Needed: 400 covers a year for the gearbox in a welding robot's wrist. The gearbox face, taken as zero, is a disc of 60 mm radius with a lobe reaching 119 mm below the tool axis. It has a 105 mm H7 bore on that axis, four M3 threads at 56.3 mm radius (on either side, one 20 degrees below the horizontal and one 50 degrees above it), and two M4 threads 31 mm either side of the centre line, 99 mm down. The cover holds the tool shaft's front bearing, 60 x 78 x 10, with its back at zero, and a 60 x 72 x 4 lip seal ahead of it. A 4 kg torch loads the bearing with about 180 N at rest. A pinion 80 mm below the axis has a 28 mm stub standing 1.5 mm proud of the face. The tool flange turns at +17 mm. A 4 mm gauge pin through that flange, 40 mm from the axis and level with it, on the left as seen from the torch, must find a hole in the cover. Grease stays inside.

The outline isn't round, and both faces carry features, so the cover is milled from 6061-T6 plate from two sides. At 400 a year a casting would need a pattern and the same machining.

A pilot 1.5 mm high centres it in the 105 mm bore. Most of the cover is 10 mm thick. Round the shaft a 104 mm boss rises to 16 mm, because bearing and seal need that depth, and it still clears the tool flange by 1 mm. The bearing sits against a 3 mm shoulder, where the bore steps from 78 to 72 mm. The seal stops against a 1.5 mm lip.

Over the pinion, a 48 mm pocket 5 mm deep clears the stub and leaves 5 mm of wall. The boss ends inside the M3 screw heads, so they sit on the lower face. The reamed gauge hole is only 3 mm deep, since the bearing's bore lies behind it. The cover is tumbled, then painted with its bores, pilot, gauge hole and gearbox-side face masked. It goes on with a bead of liquid gasket, which keeps the grease in at the joint.

CAD program (CadQuery, mm):

```python
"""Gear cover. The gearbox face lies at z = 196; z points along the tool axis to the torch, and the lobe hangs toward -y."""

import math
import cadquery as cq


def polar(radius, angle):
    return radius * math.cos(math.radians(angle)), radius * math.sin(math.radians(angle))


LEAD_IN = 0.5
SLIP = 0.03
CLEAR = {3: 3.4, 4: 4.5}
J6_CENTRES = 1 * (60 + 100) / 2  # module 1, 60 and 100 teeth
GEARBOX_FRONT = 196
GEAR_COVER_FRONT = 212
GEARBOX_R, GEARBOX_LOBE = 60, [(-52, -20), (-39, -119), (39, -119), (52, -20)]
LOBE_R = 24
TOOL_FRONT_BEARING = (60, 78, 10)
TOOL_SEAL = (60, 72, 4)
COVER_PILOT = 105
COVER_PILOT_H = 1.5
GRIP = 10  # what the screws clamp
GEAR_COVER_BOLTS = [polar(56.3, angle) for angle in (-20, 50, 130, 200)]
PILLARS = [(-31, -99), (31, -99)]
ZERO_PIN = 4
TOOL_ZERO = (-40, 0)  # the gauge pin goes through the tool flange into the gear cover
REAM_STOCK = 0.2

GEAR_COVER_FACE, GEAR_COVER_BOSS, TOOL_SEAL_FLOOR = GEARBOX_FRONT + GRIP, 104, GEAR_COVER_FRONT - 1.5

# Plate: the gearbox outline, with the lobe blended into the round
lobe = (
    cq.Workplane("XY", origin=(0, 0, GEARBOX_FRONT))
    .polyline(GEARBOX_LOBE).close()
    .extrude(GRIP)
    .edges("|Z").edges("<Y").fillet(LOBE_R)
)
cover = (
    cq.Workplane("XY", origin=(0, 0, GEARBOX_FRONT))
    .circle(GEARBOX_R)
    .extrude(GRIP)
    .union(lobe)
    .edges("|Z")
    .filter(lambda e: abs(math.hypot(e.Center().x, e.Center().y) - GEARBOX_R) < 0.01 and e.Center().y < -1)
    .fillet(12)
)

# Pilot into the gearbox, and the boss in front
pilot = (
    cq.Workplane("XY", origin=(0, 0, GEARBOX_FRONT - COVER_PILOT_H))
    .circle(COVER_PILOT / 2 - SLIP)
    .extrude(COVER_PILOT_H)
)
boss = (
    cq.Workplane("XY", origin=(0, 0, GEAR_COVER_FACE))
    .circle(GEAR_COVER_BOSS / 2)
    .extrude(GEAR_COVER_FRONT - GEAR_COVER_FACE)
)
cover = cover.union(pilot).union(boss)

# Bearing and seal seats, each with a lead-in, and the opening in front
bearing_r, seal_r, opening_r = TOOL_FRONT_BEARING[1] / 2, TOOL_SEAL[1] / 2, TOOL_SEAL[0] / 2 + 2
bearing_mouth = GEARBOX_FRONT - COVER_PILOT_H
seal_mouth = GEARBOX_FRONT + TOOL_FRONT_BEARING[2]
bores = (
    cq.Workplane("XZ")
    .polyline([
        (0, bearing_mouth),
        (bearing_r + LEAD_IN, bearing_mouth),
        (bearing_r, bearing_mouth + LEAD_IN),
        (bearing_r, seal_mouth),
        (seal_r + LEAD_IN, seal_mouth),
        (seal_r, seal_mouth + LEAD_IN),
        (seal_r, TOOL_SEAL_FLOOR),
        (opening_r, TOOL_SEAL_FLOOR),
        (opening_r, GEAR_COVER_FRONT + 1),
        (0, GEAR_COVER_FRONT + 1),
    ])
    .close()
    .revolve(360, (0, 0), (0, 1))
)
cover = cover.cut(bores)

# Screw holes
for points, size in ((GEAR_COVER_BOLTS, 3), (PILLARS, 4)):
    holes = (
        cq.Workplane("XY", origin=(0, 0, GEARBOX_FRONT))
        .pushPoints(points)
        .circle(CLEAR[size] / 2)
        .extrude(GRIP + 1)
    )
    cover = cover.cut(holes)

# over the pinion's stub
stub_pocket = cq.Workplane("XY", origin=(0, -J6_CENTRES, GEARBOX_FRONT)).circle(48 / 2).extrude(5)
cover = cover.cut(stub_pocket)

# Reamed hole for the gauge pin, with its drilled core
pin_r, core_r, pin_depth = ZERO_PIN / 2, (ZERO_PIN - REAM_STOCK) / 2, 3
pin_hole = (
    cq.Workplane("XZ", origin=(*TOOL_ZERO, GEAR_COVER_FRONT))
    .polyline([
        (0, 0),
        (pin_r, 0),
        (pin_r, -pin_depth),
        (core_r, -pin_depth),
        (core_r, -pin_depth - 1),
        (0, -pin_depth - 1 - 0.36 * core_r),
    ])
    .close()
    .revolve(360, (0, 0), (0, 1))
)

result = cover.cut(pin_hole)
```
